This hub takes torque from a strain wave gear to a robot's next link. Datum: output face z = 0, the drive above; diameters and circles in mm.

1. Link at z = 0: 20 bore, eight M5 on 39 (first at 22.5°), two 4 mm dowels on 42 (at 0°).
2. Crossed roller bearing, bore 50, from z = 0 to 13, with a 0.3 shim above it. The link's 58 boss presses on its inner ring.
3. Encoder ring, glued: 54 bore from z = 14.8, stepping in to 52 at z = 16.3, where it sits.
4. Flexible gear cup at z = 22.3: 20 bore, 5 thick, eight M4 on 30 (first at 0°), four 4 mm dowels on 33 (first at 22.5°).
5. Motor shaft's pilot bearing, 13 × 5, top at z = 25.3.
6. Peak torque 204 N m. 250 a year.

Every seat shares one axis, so this is a lathe part: 7075, turned, then drilled and tapped from both ends.

A 50 mm journal carries the bearing. The 56 mm shoulder above it clamps the inner ring through the shim, with the link pressing from below. Next comes a 53.95 mm seat for the encoder ring with a step at z = 16.3, then a 46 mm neck inside the ring. Short 19.96 mm spigots at both ends centre the link and the gear cup, and the upper one holds the pilot bearing.

Screw friction alone may slip at peak, so the four cup dowels are sized to carry it all: 204 / (4 × 0.0165) = 3.1 kN each. That is 246 MPa of shear in hardened pins and 149 MPa on the hole walls, where they sit 5.2 mm deep.

The M5 threads are 9 mm deep and the M4 threads 10 mm. Their core holes overlap in height, but they stand 22.5° apart and miss each other.

The model, in FreeCAD:

```python
"""Hip drive output hub."""

import math
import FreeCAD as App
import Part
from FreeCAD import Vector


def polar(radius, angle):
    return radius * math.cos(math.radians(angle)), radius * math.sin(math.radians(angle))


def circle_of(pcd, count, start=0):
    return [polar(pcd / 2, start + 360 * k / count) for k in range(count)]


PITCH = {2: 0.4, 2.5: 0.45, 3: 0.5, 4: 0.7, 5: 0.8, 6: 1, 8: 1.25, 10: 1.5, 12: 1.75}
LEAD_IN = 0.4
SLIP = 0.04  # off the diameter of a spigot
BOND = 0.05
SHIM = 0.3  # picked from 0.2 to 0.4 at assembly, to preload thrust bearings or nip a bearing's ring by 0.02 to 0.05
PILOT_BEARING = (6, 13, 5)
PILOT_H = 3
SCALE_SEAT, SCALE_BORE, SCALE_STEP, SCALE_LIFT = 54, 52, 1.5, 1.5
DOWEL_L = 10

bearing = (50, 80, 13)
screw = 4
cup_floor, cup_bore, cup_pcd, cup_screw = 5, 20, 30, 16
shoulder, flange = 56, 9
out_pcd, out_screw, out_depth = 39, 5, 9
pilot = 20
dowel, dowel_pcd, cup_dowel_pcd = 4, 42, 33
CLAMP_RING_T = 2
Z = Vector(0, 0, 1)

seat = bearing[2] + SHIM
hub_top = seat + flange
outputs = circle_of(out_pcd, 8, 22.5)
dowels = circle_of(dowel_pcd, 2)
cup_dowels, cup_dowel_0 = circle_of(cup_dowel_pcd, 4, 22.5), hub_top + cup_floor - 0.2 - DOWEL_L  # they carry the peak torque alone, at 246 MPa of shear
cup_screws = circle_of(cup_pcd, 8)


def at_level(level, spots):
    """Points of a pattern, on the plane square to z."""
    return [Vector(x, y, level) for x, y in spots]


def turned(profile):
    """Revolves a profile of (diameter, z) or (diameter, z, chamfer) about z."""
    spots, points = [Vector(p[0] / 2, 0, p[1]) for p in profile], []
    for k, (point, spot) in enumerate(zip(profile, spots)):
        if len(point) == 3:
            for other in (spots[k - 1], spots[(k + 1) % len(spots)]):
                points.append(spot + (other - spot).normalize() * point[2])
        else:
            points.append(spot)
    face = Part.Face(Part.makePolygon(points + [points[0]]))
    return face.revolve(Vector(0, 0, 0), Z, 360)


def holes(shape, spots, way, d, depth):
    return shape.cut([Part.makeCylinder(d / 2, depth, spot, way) for spot in spots])


def tapped(shape, spots, way, size, depth):
    """Blind threads, their core hole three pitches deeper."""
    shape = holes(shape, spots, way, size, depth)
    return holes(shape, spots, way, size - PITCH[size], depth + 3 * PITCH[size])


def dowel_holes(shape, spots, way, d, depth):
    """Blind and reamed H7, their pilot hole a little deeper."""
    shape = holes(shape, spots, way, d, depth)
    return holes(shape, spots, way, round(d - 0.2, 1), depth + 1)


bore, top, pilot_seat = bearing[0], hub_top + PILOT_H, PILOT_BEARING[1]
floor, relief, step = top - PILOT_BEARING[2], seat + 0.8, seat + SCALE_LIFT + SCALE_STEP
neck = SCALE_BORE - 6

part = turned([
    (0, -PILOT_H), (pilot - SLIP, -PILOT_H, LEAD_IN), (pilot - SLIP, 0),
    (bore, 0, LEAD_IN), (bore, seat), (shoulder, seat), (shoulder, relief),
    (SCALE_SEAT - BOND, relief), (SCALE_SEAT - BOND, step, 0.2), (neck, step), (neck, hub_top),
    (cup_bore - SLIP, hub_top), (cup_bore - SLIP, top, LEAD_IN),
    (pilot_seat, top, LEAD_IN), (pilot_seat, floor), (pilot_seat - 2, floor),
    (pilot_seat - 2, floor - 1), (0, floor - 1),
])
part = tapped(part, at_level(0, outputs), Z, out_screw, out_depth)
part = dowel_holes(part, at_level(0, dowels), Z, dowel, DOWEL_L / 2)
part = tapped(part, at_level(hub_top, cup_screws), -Z, screw, cup_screw - cup_floor - CLAMP_RING_T + 1)
part = dowel_holes(part, at_level(hub_top, cup_dowels), -Z, dowel, hub_top - cup_dowel_0)

result = part
Part.show(result)
```
